A toy insect gets its look from two big round eyes. This part carries one eye on the side of the head, and a child pushes it on by hand. Heights are measured outward from the flat pad on the head where the part stops.

1. The pad is 7.8 mm across. A plastic peg, 3.9 mm thick and 4.5 mm long, stands in its middle.
2. Around the pad the head is hollowed to a bowl, widest at a height of 7 mm, where it is 22 mm across. Its half axis along the peg is 8.1 mm.
3. The eye is a self-adhesive disc, 19 mm across, with a flat back and a domed front 1.9 mm high. Its back sits at a height of 7 mm, and its edge must be shielded from fingernails.
4. The same part fits either side of the head.
5. We need 200,000 a year, made in tools without side cores.

A round bowl suits both sides of the head, so one injection-moulded ABS part does for the pair. Its outside is 21.8 mm across, 0.1 mm inside the head's hollow all round. The tool parts at that widest circle, so both halves draw straight.

The wall is 1.2 mm. Four ribs and a central hub end level at 7 mm and give the adhesive a flat seat. The rim rises to 8.9 mm around a 19.4 mm mouth, so the eye lies inside it and its edge can't be picked at.

The hub's socket grips the peg over 3 mm. Three thin ribs close to 0.2 mm less than the peg's thickness and are crushed as it goes in, which takes up moulding scatter. A short land at the end centres the peg, and a 4.1 mm bore beyond it clears the tip.

CAD program (build123d, mm):

```python
"""Eye cup. Z points outward along the peg; the pad on the head, from which the brief measures heights, lies at Z = 4.8."""

import math
from build123d import *

WALL = 1.2
RIB = 1.0
DRAFT = 1.0
TAPER = math.tan(math.radians(DRAFT))
LEAD_IN = 0.3
CRUSH, CRUSH_RIBS, CRUSH_RIB_D = 0.2, 3, 0.6  # a socket's crush ribs close this much inside its plastic peg
LAND_TIGHT, LAND_L = 0.02, 1.4  # the land at the socket's far end centres the peg
SLIP = 0.15  # a pocket, slot or socket is this much larger than what it locates
GAP = 0.2  # between faces that only pass each other
CUP_R, CUP_BOWL = 10.9, 8  # half axes of the bowl
CUP_FLOOR_OUT, CUP_WAIST_OUT, CUP_RIM_OUT = 4.8, 11.8, 13.7
CUP_MOUTH_R = 9.7
EYE_PEG_D = 3.9
EYE_SOCKET_L = 3
EYE_OUT = 11.8


def turned(*profile):
    """A solid of revolution about Z through (r, z) points."""
    with BuildPart() as solid:
        with BuildSketch(Plane.XZ):
            with BuildLine():
                Polyline(*profile, close=True)
            make_face()
        revolve(axis=Axis.Z)
    return solid.part


def post(d, tip, root):
    """A round boss or core pin, d across at its tip, which widens by the draft to its root."""
    return turned((0, tip), (d / 2, tip), (d / 2 + abs(root - tip) * TAPER, root), (0, root))


def crush_rib(tip, root):
    """A thin round rib with a lead-in at its tip."""
    r = CRUSH_RIB_D / 2
    return turned((0, tip), (r / 3, tip), (r, tip + math.copysign(LEAD_IN, root - tip)), (r, root), (0, root))


def socket(d, mouth, end):
    """A hole for a plastic peg d across: crush ribs that the peg flattens, then a short land."""
    lead = math.copysign(LEAD_IN, end - mouth)
    land, wide, narrow = end - math.copysign(LAND_L, lead), (d + SLIP) / 2, (d - LAND_TIGHT) / 2
    with BuildPart() as hole:
        add(turned((0, mouth), (wide + LEAD_IN, mouth), (wide, mouth + lead), (wide, land - lead), (narrow, land), (narrow, end), (0, end)))
        with PolarLocations((d - CRUSH + CRUSH_RIB_D) / 2, CRUSH_RIBS, start_angle=90):
            add(crush_rib(mouth + lead, end), mode=Mode.SUBTRACT)
    return hole.part


def rib(length, width, tip, root):
    """A rib or blade, length by width at its tip, with draft to its root."""
    with BuildPart() as solid:
        with BuildSketch(Plane((0, 0, root), x_dir=(1, 0, 0), z_dir=(0, 0, tip - root))):
            Rectangle(length + 2 * abs(root - tip) * TAPER, width + 2 * abs(root - tip) * TAPER)
        extrude(amount=abs(root - tip), taper=DRAFT)
    return solid.part


def bowl(grow, top):
    """The eye cup's outside, grown all round, up to a height."""
    r, deep, floor = CUP_R + grow, CUP_BOWL + grow, CUP_FLOOR_OUT - grow
    with BuildPart() as solid:
        with BuildSketch(Plane.XZ):
            with Locations((0, CUP_WAIST_OUT)):
                Ellipse(r, deep)
            with Locations((0, floor)):
                Rectangle(2 * r, top - floor, align=(Align.MIN, Align.MIN), mode=Mode.INTERSECT)
        revolve(axis=Axis.Z)
    return solid.part


def cup_room():
    """The eye cup's inside, less its hub and the four ribs that carry the eye."""
    floor = CUP_FLOOR_OUT + WALL
    with BuildPart() as room:
        add(bowl(-WALL, CUP_WAIST_OUT))
        add(turned((0, CUP_WAIST_OUT), (CUP_MOUTH_R, CUP_WAIST_OUT), (CUP_MOUTH_R + 0.05, CUP_RIM_OUT - LEAD_IN), (CUP_MOUTH_R + LEAD_IN, CUP_RIM_OUT), (0, CUP_RIM_OUT)))
        add(post(EYE_PEG_D + 2 * RIB + 0.2, EYE_OUT, floor - 1), mode=Mode.SUBTRACT)
        with PolarLocations(0, 2, angular_range=180):
            add(rib(2 * CUP_R, RIB, EYE_OUT, floor - 1), mode=Mode.SUBTRACT)
        add(post(EYE_PEG_D + GAP, CUP_FLOOR_OUT + EYE_SOCKET_L, EYE_OUT))
    return room.part


with BuildPart() as cup:
    add(bowl(0, CUP_RIM_OUT))
    fillet(cup.edges().group_by(Axis.Z)[-1], 0.4)
    add(cup_room(), mode=Mode.SUBTRACT)
    add(socket(EYE_PEG_D, CUP_FLOOR_OUT, CUP_FLOOR_OUT + EYE_SOCKET_L), mode=Mode.SUBTRACT)

result = cup.part
```
